Design the part that lifts twenty heads off ten spinning disks and parks them.

Origin: the arms' pivot axis, x along the parked arms, y away from the disks, z from the keyway floor away from the cover.

- Disks: 95 mm across, 0.5 thick, axis at (30.75, -48.05), mid-planes every 2.0 from z = -7.75 to 10.25.
- Lift tabs: one each side of every disk, ending at x = 53.5, 0.19 high, 0.2 off the disk at work, pressing with about 13 mN. They arrive from -y and park at y = 0.
- Base: keyway along y, 5.0 wide, 1.0 deep, centred on x = 60.2, round end at y = -4.5, clear for a key to slide as far as y = 5.7. M2 hole at (60.2, 1.5); its screw clamps the part through a brass bush 3.2 across, 2.5 long, pressed into the part.
- Room: z from -9.7 to 12.3.

In a knock it must also stop the rims before they reach the arms, 0.3 away. The part goes in after the disks. 5 million a year.

Tabs slide here at every start and stop, so the material is acetal, which has low friction and wears well.

Ten fingers stand in the disks' planes, reaching under 0.9 mm of each tab. Each starts 0.2 mm thick, 0.4 mm outside the rim at its nearest point, and thickens to a 1.36 mm crest. That raises a tab from 0.45 to 0.68 mm off the disk's mid-plane. Behind the crest the finger drops to 1.24 mm, so a parked tab must climb to escape. Lanes are 0.64 mm high at the crests, with 0.26 mm to spare for two tabs.

The 1 mm wall has 1.0 mm slots round the rims. They catch a disk after 0.25 mm, before the arms do.

The key is 4.84 mm wide at two lands. Its waist is 4.70 mm beside the bush, where pressing swells the plastic. The foot clears the base by 0.2 mm, so the key seats on the keyway's floor. One mould slide forms all the lanes and another the key, which keeps parting lines off the working faces.

The part in FreeCAD (millimetres):

```python
"""Ramp. A finger in each disk's plane lifts two tabs over a crest and parks them behind it; the wall straddles the disks' rims, and limits them in a shock.

x and y are the brief's; z starts at the cover's outer face, so the keyway's floor, the brief's zero, is at z = 11"""

import FreeCAD as App
import Part
from FreeCAD import Vector


def both_sides(points):
    """An outline that is symmetric about x, from its +y half."""
    return points + [(x, -y) for x, y in reversed(points)]


def prism(points, direction):
    """A closed outline, extruded."""
    return Part.Face(Part.makePolygon(points + points[:1])).extrude(direction)


RAMP_SEAT_Z = 11
DISKS = 10
DISK_T = 0.5
PITCH = 2
DISK_Z = 3
SPACER_T = PITCH - DISK_T
ARMS_Z = [DISK_Z - SPACER_T / 2 + k * PITCH for k in range(DISKS + 1)]
TAB_END = 53.5
RAMP_X, RAMP_WALL, RAMP_HOLE, RAMP_FOOT, FINGER_L = TAB_END + 0.4, 1, (60.2, 1.5), 2.5, 1.3
LANE = [(-5.4, 0.1), (-3.9, 0.68), (-1.4, 0.68), (-0.7, 0.62), (1.3, 0.62), (2, 0.4)]  # half a finger: slope, crest, parking place
LIMITER_Y = -7.5
LIMITER_GAP = 0.25
KEYWAY_W = 5
KEYWAY_DEPTH = 1
KEYWAY_Y = (-2, 5.7)
KEY_END = 4.3
BUSH_D = 3.2
KEY_Z, KEY_PLAY, WAIST_W, WAIST_L = RAMP_SEAT_Z - KEYWAY_DEPTH - 0.2, 0.08, 4.7, 3.6

back, foot, (start, _), (end, _) = RAMP_X + RAMP_WALL, RAMP_SEAT_Z - RAMP_FOOT, LANE[0], LANE[-1]

ramp = Part.makeBox(
    RAMP_WALL, end - LIMITER_Y, ARMS_Z[-1] - ARMS_Z[0] + 1,
    Vector(RAMP_X, LIMITER_Y, ARMS_Z[0] - 0.5),
)

slot_w = DISK_T + 2 * LIMITER_GAP
slot = Part.makeBox(
    RAMP_WALL, start - 0.4 - LIMITER_Y, slot_w,
    Vector(RAMP_X, LIMITER_Y, -slot_w / 2),
)
finger = prism([Vector(RAMP_X, y, z) for y, z in both_sides(LANE)], Vector(-FINGER_L, 0, 0))
for z in ARMS_Z[:-1]:
    disk = Vector(0, 0, z + PITCH / 2)
    ramp = ramp.cut(slot.translated(disk)).fuse(finger.translated(disk))

arm = prism(
    [
        Vector(x, y, foot)
        for x, y in [(back, start), (RAMP_HOLE[0], KEYWAY_Y[0] - 2), (RAMP_HOLE[0], KEY_END), (back + 2, KEY_END), (back, end)]
    ],
    Vector(0, 0, KEY_Z - foot),
)

# Its sides set the ramp's angle, its round end the reach toward the disks
key_r = KEYWAY_W / 2 - KEY_PLAY
left, right = RAMP_HOLE[0] - key_r, RAMP_HOLE[0] + key_r
round_end = Part.Arc(
    Vector(left, KEYWAY_Y[0], foot),
    Vector(RAMP_HOLE[0], KEYWAY_Y[0] - key_r, foot),
    Vector(right, KEYWAY_Y[0], foot),
).toShape()
sides = Part.makePolygon([
    Vector(right, KEYWAY_Y[0], foot),
    Vector(right, KEY_END, foot),
    Vector(left, KEY_END, foot),
    Vector(left, KEYWAY_Y[0], foot),
])
key = Part.Face(Part.Wire([round_end] + sides.Edges)).extrude(Vector(0, 0, RAMP_SEAT_Z - foot))

# The key bears on two lands; its waist leaves room for the swell round the pressed bush
waist_t = (KEYWAY_W - WAIST_W) / 2
waist = [
    Part.makeBox(waist_t, WAIST_L, RAMP_SEAT_Z - KEY_Z, Vector(x, RAMP_HOLE[1] - WAIST_L / 2, KEY_Z))
    for x in (RAMP_HOLE[0] - KEYWAY_W / 2, RAMP_HOLE[0] + WAIST_W / 2)
]
bush_hole = Part.makeCylinder((BUSH_D - 0.1) / 2, RAMP_FOOT, Vector(*RAMP_HOLE, foot))

result = ramp.fuse(arm).fuse(key)
for tool in waist + [bush_hole]:
    result = result.cut(tool)
result = result.removeSplitter()
Part.show(result)
```
